A welding robot's column turns ±155° on its base, and this block ends that travel if the control fails at low speed. It is fixed to an upright pad 140 mm behind the turning axis, which has two M8 threads 56 mm apart, level, 224 mm above the pedestal. At that height the pad, which is cast on the aluminium base, is 82.5 mm wide. The column carries a lug with a rubber buffer on each side: 18 mm across, centred 151 mm from the axis and 226 mm up, its face 20 mm from the lug's middle. The lug itself spans 136 to 164 mm from the axis and is 24 mm thick. The lug would stand over the pad's centre at 180°. The drive can push with 900 N m, and other parts of the column sweep above 238 mm. The shop is dusty, and 400 blocks are needed a year.

The block's width should set the angle of the stop: with straight ends 80 mm apart, the edge of a buffer would touch it at about 156°, just past the working range. But the pad stands 1.2 mm further out at each end, so the buffer's inner edge would meet the cast pad first, at about 155.6°, and less than 2° later the lug's bare metal could strike the pad too. The block's ends are therefore splayed, from 84 mm wide at the pad to 104 mm at the outer face. A buffer lands flat on the block at about 155.4°, still past the working range. On a pad 82.5 mm wide the lug's metal can still strike the pad at about 157.4°, once the buffer is squeezed by 5 of the 8 mm that it stands out, so the base's designer is asked to cast the pad narrower, 74 mm wide at that height, which leaves 5 mm of metal beside each thread. The lug then clears the pad until about 159°, and its metal meets the steel block first, at about 158°. A depth of 22 mm takes all but the innermost 3 mm of the buffer, which spans 142 to 160 mm from the axis, and the top at 235 mm stays under the sweeping parts.

The push is 900 N m / 0.151 m = 6 kN, sideways. If the two M8 screws took all of it in shear, they would see 6,000 / (2 × 32.8) = 91 MPa, which ordinary 8.8 screws carry. On splayed ends the push also draws the block off the pad, with 6 kN × sin 24.4° = 2.5 kN, which is little beside the screws' preload of some 16 kN each. Their heads are sunk 1 mm below the face, so nothing stands proud.

C45 flat bar needs only its outline milled and two counterbored holes. Blackening keeps off rust indoors, as long as it is oiled.

The model, in CadQuery:

```python
"""Stop block. The origin lies on the pad, midway between its threads; x runs level along the pad, and z points away from the turning axis."""

import cadquery as cq

CLEARANCE = {3: 3.4, 4: 4.5, 5: 5.5, 6: 6.6, 8: 9, 10: 11, 16: 17.5}
COUNTERBORE = {3: 6.5, 4: 8, 5: 10, 6: 11, 8: 15, 10: 18}
STOP_BLOCK = (22, 84, 104, 22)  # depth, width at the pad and at the outer face, height
STOP_BLOCK_SCREWS = (13, [(-28, 0), (28, 0)], 8)  # height at which the heads bear, spots, d

depth, width, outer, height = STOP_BLOCK
seat, spots, d = STOP_BLOCK_SCREWS
splayed = [(-width / 2, 0), (width / 2, 0), (outer / 2, depth), (-outer / 2, depth)]  # so that a buffer lands flat on either end

result = (
    cq.Workplane("XZ")
    .polyline(splayed)
    .close()
    .extrude(height / 2, both=True)
    .edges("|Y")
    .fillet(1)
    # Clearance holes, with their counterbores.
    .faces(">Z")
    .workplane(origin=(0, 0, depth))
    .pushPoints(spots)
    .cboreHole(CLEARANCE[d], COUNTERBORE[d], depth - seat)
)
```
